A robot's 3.6 mm ASA shell has a front opening, closed by a 2.5 mm hatch that lies flush with the shell's outside. This part carries the hatch's edge, its 6 mm wide foam tape and its four M4 screws, which can be reached only from outside. Measure V up the slope and X from the middle: the opening spans X ±176 and V -33 to 294, with 22 mm corners. The shell is flat from V 34.6 to 297; below, it curves inward through 26 degrees at 150 mm outside radius, and above, it bends back at 75 mm. Its side edges are rounded at 16 mm; this rounding starts at X ±183 at V 178 and at X ±179 at V 290. The tape starts 2.5 mm inside the opening's edge, and 1.3 mm is left for it under the hatch. The screws stand at X ±153, at V 260 and, square to the curve, at V -4. Stiffeners behind the hatch reach X ±163 between V 43 and 243, and V 281 within X ±143. Sensor nuts, 27 mm across, sit at X ±128 near each screw. Outdoor sun and rain; 60 a year.

The part has to follow the shell's curve all round, so I form it from 3 mm ASA sheet and rout out the middle. ASA also grows in the sun at the same rate as the shell, which spares the glue line.

It is a closed frame that lies 0.2 mm behind the shell, the thickness of the glue. It reaches 7 mm outward behind the shell for bonding and 11 mm into the opening, where the tape needs 8.5. That puts its inner edge at X ±165, 2 mm clear of the side stiffeners.

At each screw the frame widens to a lug that ends at X ±145. This leaves 5 mm of sheet beside the hole and still clears the sensor nuts by 3.5 mm. The holes are 6 mm, for blind rivet nuts that are set from outside, as 3 mm of plastic is too thin to hold an M4 thread that is opened at every service.

CAD program (OpenSCAD, mm):

```openscad
// Hatch ledge. Bonded inside the shell's opening

$fn = 96;
eps = 0.01;

WALL = 3.6;
DRAFT = 2.5;
SKIRT_Z = 148;
DECK_Z = 528;
HALF = 209;  // half the width at the skirt
KNEE_Z = 228;
LEAN = 28.5;
KNEE_R = 150;
BROW_R = 75;
EDGE_R = 16;
HATCH_W = 352;
HATCH_V = [-33, 294];
HATCH_R = 22;
HATCH_SCREW_X = 153;
HATCH_SCREW_V = 260;
KNEE_TURN = 15;
LEDGE_T = 3;
LEDGE_IN = 11;
LEDGE_OUT = 7;
LEDGE_DEPTH = WALL + 0.2;  // with a bond line of 0.2

// X runs across the hatch, Y up the slope from the knee, Z out of the shell.
KNEE_V = KNEE_R * tan((LEAN - DRAFT) / 2);
BROW_V = (DECK_Z - KNEE_Z) / cos(LEAN) - BROW_R * tan((90 - LEAN) / 2);

// The axis of the rounded edge between slope and flank, where it passes Y = 0
EDGE_X = HALF - EDGE_R / cos(DRAFT) - (KNEE_Z - SKIRT_Z - EDGE_R * sin(LEAN)) * tan(DRAFT);
EDGE_TURN = atan(cos(LEAN) * tan(DRAFT));

function arc(c, r, a0, a1) = [for (a = [a0:-1:a1]) c + r * [cos(a), sin(a)]];

// The shell's front in (Y, Z), moved in by w: nose, knee, slope and brow
module side(w) {
    turn = LEAN - DRAFT;
    knee = arc([KNEE_V, -KNEE_R], KNEE_R - w, 90 + turn, 90);
    brow = arc([BROW_V, -BROW_R], BROW_R - w, 90, LEAN);
    nose = knee[0] - 60 * [cos(turn), sin(turn)];
    polygon(concat([[nose[0], -100], nose], knee, brow, [[brow[len(brow) - 1][0], -100]]));
}

// What the rounding takes off the edge between slope and flank
module edge_cutter(r) {
    translate([EDGE_X, 0, -EDGE_R])
        rotate([90, 0, EDGE_TURN])
            linear_extrude(height = 800, center = true)
                polygon(concat(
                    [for (a = [0:3:87]) r * [cos(a), sin(a)]],
                    [[0, r + eps], [0, r + 20], [r + 20, r + 20], [r + 20, 0]]
                ));
}

module main_body(w) {
    difference() {
        rotate([90, 0, 90])
            linear_extrude(height = HATCH_W + 2 * LEDGE_OUT + 2, center = true)
                side(w);
        for (m = [0, 1])
            mirror([m, 0, 0])
                edge_cutter(EDGE_R - w);
    }
}

module hatch_outline(grow) {
    r = HATCH_R + grow;
    offset(r = r)
        translate([-HATCH_W / 2 - grow + r, HATCH_V[0] - grow + r])
            square([HATCH_W + 2 * grow - 2 * r, HATCH_V[1] - HATCH_V[0] + 2 * grow - 2 * r]);
}

// The opening behind the hatch, with a lug at each screw.
module ledge_window() {
    x = HATCH_W / 2 - LEDGE_IN;
    v0 = HATCH_V[0] + LEDGE_IN;
    v1 = HATCH_V[1] - LEDGE_IN;
    lug = HATCH_SCREW_X - 8;
    low = 8;
    high = HATCH_SCREW_V - 12;
    half = [[lug, v0], [lug, low], [x, low], [x, high], [lug, high], [lug, v1]];
    r = 4;
    offset(r = -r) offset(delta = r)
        offset(r = r) offset(delta = -r)
            polygon(concat(half, [for (k = [len(half) - 1:-1:0]) [-half[k][0], half[k][1]]]));
}

// A layer of the shell's front between two depths, trimmed square to the slope.
module skin_ring(outer, inner) {
    difference() {
        intersection() {
            translate([0, 0, -45])
                linear_extrude(height = 50)
                    children();
            main_body(outer);
        }
        main_body(inner);
    }
}

module hole(d, depth) {
    translate([0, 0, -depth])
        cylinder(d = d, h = depth);
}

module hatch_screws() {
    for (s = [-1, 1]) {
        translate([s * HATCH_SCREW_X, HATCH_SCREW_V, 0])
            children();
        translate([s * HATCH_SCREW_X, KNEE_V, -KNEE_R])
            rotate([KNEE_TURN, 0, 0])
                translate([0, 0, KNEE_R])
                    children();
    }
}

difference() {
    skin_ring(LEDGE_DEPTH, LEDGE_DEPTH + LEDGE_T)
        difference() {
            hatch_outline(LEDGE_OUT);
            ledge_window();
        }
    hatch_screws()
        hole(6, 9);
}
```
